This piece forms the front, floor and rear wall of a bench furnace's control base, 300 deep and 118 high under its lid, between side plates 337 mm apart; 300 are needed a year, for dry laboratories. From the middle of the underside (x right, y back, z up), a column bolts to the rear face with four M6 at x ±34, z 25 and 88, bringing a 50 N push from z 1,020, and its wires pass a 20 mm grommet at x 0, z 56. Feet take M5 at x ±154, y −130 and 137; bench screws take M6 at x ±150, y −100; a C14 inlet sits at x 125, z 60; a 70 × 90 heat sink at (15, −18) has M4 at y −30 and −6; other units take M4 at (125, −45), (125, 15), (−59, 70), (27, 70), (−128, 56), (−128, 124), (−82, 86), an earth stud stands at (80, 67), controls show through 300 × 70 in front, and 15 W must escape.

Three walls in one strip need no weld along the floor's front and rear edges, so I laser cut and bend 1.5 mm DC01, then powder coat it after welding. The strip is 337 wide and the side plates close its ends.

The front rises 24 mm and then leans back 15 degrees, so the operator looks down onto the controls. The sloping face is 97 mm long and leaves nearly 14 mm above and below the 70 mm window. Lips of 16 mm stiffen the open top edges.

Sheet this thin holds no useful thread, so the feet, bench screws and floor units get holes for clinch nuts. The heat sink is tapped itself, so its two holes are plain 4.5 mm.

Air enters by eight 30 × 4 slots in the floor beside the heat sink and leaves by six 60 × 4 slots in the rear wall. The upper column bolts pull 50 × 995 / 63 = 790 N, so their nuts sit in a thicker plate behind.

CAD program (CadQuery, mm):

```python
"""Base shell. Front, floor and rear wall in one strip."""

import math
import cadquery as cq

SHEET = 1.5  # casings; bends have an inside radius of one thickness unless another is named
CLEAR = {3: 3.4, 4: 4.5, 5: 5.5, 6: 6.6}  # clearance holes
CLINCH = {3: (4.2, 6.3, 1.5), 4: (5.4, 7.9, 2), 5: (6.4, 8.7, 2), 6: (8.7, 11, 4)}  # shank, body, height
GROMMET_D = 20
COLUMN_HOLE_X = 34
COLUMN_BOLTS = (45, 108)
WIRE_Z = 76  # wire way from base to column
BASE_W, BASE_D, BASE_H = 340, 300, 150
FOOT_H = 20
FOOT_IN = (16, 20, 13)
LID_H, APRON, SLOPE = 12, 24, 15
BOX_H = BASE_H - FOOT_H - LID_H
SET_BACK = (BOX_H - APRON) * math.tan(math.radians(SLOPE))
RIM = 16
WINDOW_W = 300
WINDOW_H = 70
WINDOW_R = 9
SINK_AT = (15, -18)
SINK_W = 90
SINK_SCREWS = 24
RELAY_AT, RELAY_PITCH = (125, -15), 60
BARRIER_AT = (-16, 70)
BARRIER_SCREWS = 86
INLET_AT, BASE_EARTH = (125, 60), (80, 67)
LIMITER_AT = (-128, 90)
LIMITER_PITCH = 68
SNUBBER_AT = (-82, 68)
SNUBBER_LUG = 18
ANCHOR_AT = (150, -100)  # two M6 screws from under the bench tie the front down
BOTH = (-1, 1)

FEET = [(i * (BASE_W / 2 - FOOT_IN[0]), j * (BASE_D / 2 - inset)) for i in BOTH for j, inset in zip(BOTH, FOOT_IN[1:])]
ANCHORS = [(s * ANCHOR_AT[0], ANCHOR_AT[1]) for s in BOTH]
FLOOR_SCREWS = [(x, y + s * pitch / 2) for (x, y), pitch in ((RELAY_AT, RELAY_PITCH), (LIMITER_AT, LIMITER_PITCH)) for s in BOTH]
FLOOR_SCREWS += [(BARRIER_AT[0] + s * BARRIER_SCREWS / 2, BARRIER_AT[1]) for s in BOTH]
FLOOR_SCREWS += [(SNUBBER_AT[0], SNUBBER_AT[1] + SNUBBER_LUG)]
SINK_FIXINGS = [(SINK_AT[0], SINK_AT[1] + s * SINK_SCREWS / 2) for s in BOTH]
BOLT_SPOTS = [(s * COLUMN_HOLE_X, z) for z in COLUMN_BOLTS for s in BOTH]

front, rear, brow = -BASE_D / 2, BASE_D / 2, SET_BACK - BASE_D / 2

# bent sheet, open at both ends and between the rims
shell = (
    cq.Workplane("YZ")
    .polyline([(brow, BOX_H), (front, APRON), (front, 0), (rear, 0), (rear, BOX_H)])
    .close()
    .extrude(BASE_W / 2 - SHEET, both=True)
    .edges("|X")
    .fillet(2 * SHEET)
    .faces("<X or >X")
    .shell(-SHEET)
)
mouth = (
    cq.Workplane("XY", origin=(0, (brow + rear) / 2, BOX_H))
    .rect(BASE_W, rear - brow - 2 * RIM)
    .extrude(-2 * SHEET)
)
shell = shell.cut(mouth)

window = (
    cq.Workplane("XY", origin=(0, (brow + front) / 2, (APRON + BOX_H) / 2))
    .transformed(rotate=(90 - SLOPE, 0, 0))
    .rect(WINDOW_W, WINDOW_H)
    .extrude(-SHEET)
    .edges(cq.selectors.ParallelDirSelector(cq.Vector(0, -math.cos(math.radians(SLOPE)), math.sin(math.radians(SLOPE)))))
    .fillet(WINDOW_R)
)
shell = shell.cut(window)

# air comes in beside the heat sink
air_in = (
    cq.Workplane("XY", origin=(SINK_AT[0], SINK_AT[1] - SINK_W / 2 - 25, 0))
    .rarray(10, 1, 8, 1)
    .slot2D(30, 4, 90)
    .extrude(SHEET)
)
# and leaves at the rear
air_out = (
    cq.Workplane("XZ", origin=(-INLET_AT[0], rear, WIRE_Z))
    .rarray(1, 10, 1, 6)
    .slot2D(60, 4)
    .extrude(SHEET)
)
shell = shell.cut(air_in).cut(air_out)

rear_openings = (
    cq.Workplane("XZ", origin=(0, rear, 0))
    .pushPoints([INLET_AT])
    .rect(27.5, 32)  # IEC 60320 C14 inlet with fuse
    .pushPoints([(0, WIRE_Z - FOOT_H)])
    .circle(GROMMET_D / 2)
    .pushPoints([(x, z - FOOT_H) for x, z in BOLT_SPOTS])
    .circle(CLEAR[6] / 2)
    .extrude(SHEET)
)
shell = shell.cut(rear_openings)

for places, d in ((FEET, CLINCH[5][0]), (ANCHORS, CLINCH[6][0]), (FLOOR_SCREWS, CLINCH[4][0]), (SINK_FIXINGS, CLEAR[4]), ([BASE_EARTH], 4)):
    shell = shell.cut(cq.Workplane("XY").pushPoints(places).circle(d / 2).extrude(SHEET))

result = shell
```
